A robotic mower's 1.4 kg battery goes in from below, and this hatch closes the bay, carries the battery and takes the scraping when the tail grounds with up to 86 N. From the front edge and middle of the bay's opening, which is 66 mm long and 88 mm wide, the floor has holes for 3.5 mm screws at 7 mm (±62), 59 mm (±54) and 159 mm (±20), and drain holes behind the bay. A sheet of closed-cell foam, 3 mm thick, lies over the opening and must be squeezed to 2 mm round its edge. The floor is 62 mm above the ground, the neighbouring cover ends 9 mm ahead of the opening, and 50,000 hatches are needed each year.

The hatch has to seal, carry and slide. It is a PC-ABS moulding, a tray 7 mm deep with 2.5 mm walls and sides sloped by 14 degrees.

Round the bay a narrow rim, about 2.5 mm wide, stops 2 mm short of the floor. That squeezes the 3 mm foam by a third, and the narrow rim keeps the screws' force on the sealing line. Three ribs inside reach the same height, so the battery's 14 N rests on foam over ribs and not on an unsupported sheet.

Four lengthwise skids stand 1.5 mm below the tray and wear before its skin does. The six screw heads lie in sunk seats. Three 4 mm drains sit behind the bay's rim, where the floor's water arrives, so none of them opens the sealed part.

CAD program (CadQuery, mm):

```python
"""Battery hatch, as it lies in the mower: x runs toward the tail, with the front edge of the bay's opening at x = 349, y = 0 is the middle, and z is the height above the ground."""

from math import radians, sin, tan
import cadquery as cq

FLOOR_Z, SKID_Z, SKIN = 62, 55, 2.5
DRAIN_D = 4
HATCH_DRAINS = [(435, 24), (505, 0)]
HATCH, HATCH_SCREWS = [(341, 77, 4), (460, 56, 20), (524, 30, 9)], [(356, 62), (408, 54), (508, 20)]
BAY = (349, 415, -44, 44)
GASKET = 2
SIDES = (-1, 1)


def slope(angle):
    return tan(radians(angle))


def both(points):
    """Each point, left and right of the middle."""
    return [(x, side * y) for x, y in points for side in (SIDES if y else (1,))]


def posts(points, z, d, length, draft=0):
    """Round posts or bores that run down from z, of diameter d at the top, which narrow by the draft."""
    top = cq.Workplane("XY", origin=(0, 0, z)).pushPoints(points)
    if not draft:
        return top.circle(d / 2).extrude(-length)
    cone = cq.Solid.makeCone(d / 2, d / 2 - length * slope(draft), length, cq.Vector(0, 0, 0), cq.Vector(0, 0, -1))
    return top.eachpoint(lambda loc: cone.moved(loc), True)


def bends(corners):
    """Each corner (x, y, radius) as its point, the directions back and on, half its angle and its radius."""
    found = []
    for before, here, after in zip(corners[-1:] + corners[:-1], corners, corners[1:] + corners[:1]):
        at = cq.Vector(*here[:2])
        back = (cq.Vector(*before[:2]) - at).normalized()
        on = (cq.Vector(*after[:2]) - at).normalized()
        found.append((at, back, on, back.getAngle(on) / 2, here[2]))
    return found


def outline(corners, z):
    """A wire at height z through corners (x, y, radius)."""
    path = cq.Workplane("XY", origin=(0, 0, z))
    for k, (at, back, on, half, r) in enumerate(bends(corners)):
        start = at + back * (r / tan(half))
        path = path.lineTo(start.x, start.y) if k else path.moveTo(start.x, start.y)
        if r:
            middle = at + (back + on).normalized() * (r / sin(half) - r)
            end = at + on * (r / tan(half))
            path = path.threePointArc((middle.x, middle.y), (end.x, end.y))
    return path.close().val()


def inset(corners, by):
    """The corners of a convex outline whose sides have all moved inward alike."""
    moved = []
    for at, back, on, half, r in bends(corners):
        p = at + (back + on).normalized() * (by / sin(half))
        moved.append((p.x, p.y, max(r - by, 0.5) if r else 0))
    return moved


def mirrored(half):
    """The whole outline from its corners on the side of positive y."""
    return [*half, *[(x, -y, r) for x, y, r in half[::-1]]]


def oblong(x0, x1, y0, y1, r=0):
    return [(x0, y0, r), (x1, y0, r), (x1, y1, r), (x0, y1, r)]


def prism(corners, start, end, draft):
    """The outline carried from one height to another, narrowing by the draft on the way."""
    last = inset(corners, abs(end - start) * slope(draft))
    return cq.Workplane(obj=cq.Solid.makeLoft([outline(corners, start), outline(last, end)], True))


x0, x1, y0, y1 = BAY
depth = FLOOR_Z - SKID_Z
rim = mirrored(HATCH)
screws = both(HATCH_SCREWS)

# a shallow cover open to the top, with drains and with sunk seats for its screws
hatch = (
    prism(rim, FLOOR_Z, SKID_Z, 14)
    .cut(prism(inset(rim, SKIN), FLOOR_Z, SKID_Z + SKIN, 14))
    .cut(posts(both(HATCH_DRAINS), SKID_Z + SKIN, DRAIN_D, SKIN))
    .union(posts(screws, FLOOR_Z, 11.5, depth - 1, -2))
    .union(cq.Workplane("XY", origin=(rim[0][0], 0, FLOOR_Z - 2)).box(1, 10, 2, centered=(False, True, False)))  # land for the gate
    .cut(posts(screws, FLOOR_Z - SKIN, 7.6, depth, -2))
    .cut(posts(screws, FLOOR_Z + 1, 3.9, 5))
)

# skids
for y, end in ((-38, 450), (-10, 495), (10, 495), (38, 450)):
    hatch = hatch.union(prism(oblong(362, end, y - 2, y + 2, 1.5), SKID_Z + 0.5, SKID_Z - 1.5, 15))

bay = oblong(x0, x1, y0, y1, 4)
hatch = hatch.union(prism(inset(bay, -2.6), SKID_Z + 1, FLOOR_Z - GASKET, 1))  # land of the gasket
hatch = hatch.cut(prism(bay, SKID_Z + SKIN, FLOOR_Z, -1))

# ribs under the battery
for y in (-24, 0, 24):
    hatch = hatch.union(prism(oblong(x0 - 1, x1 + 1, y - 0.9, y + 0.9), SKID_Z + 1, FLOOR_Z - GASKET, 1))

result = hatch
```
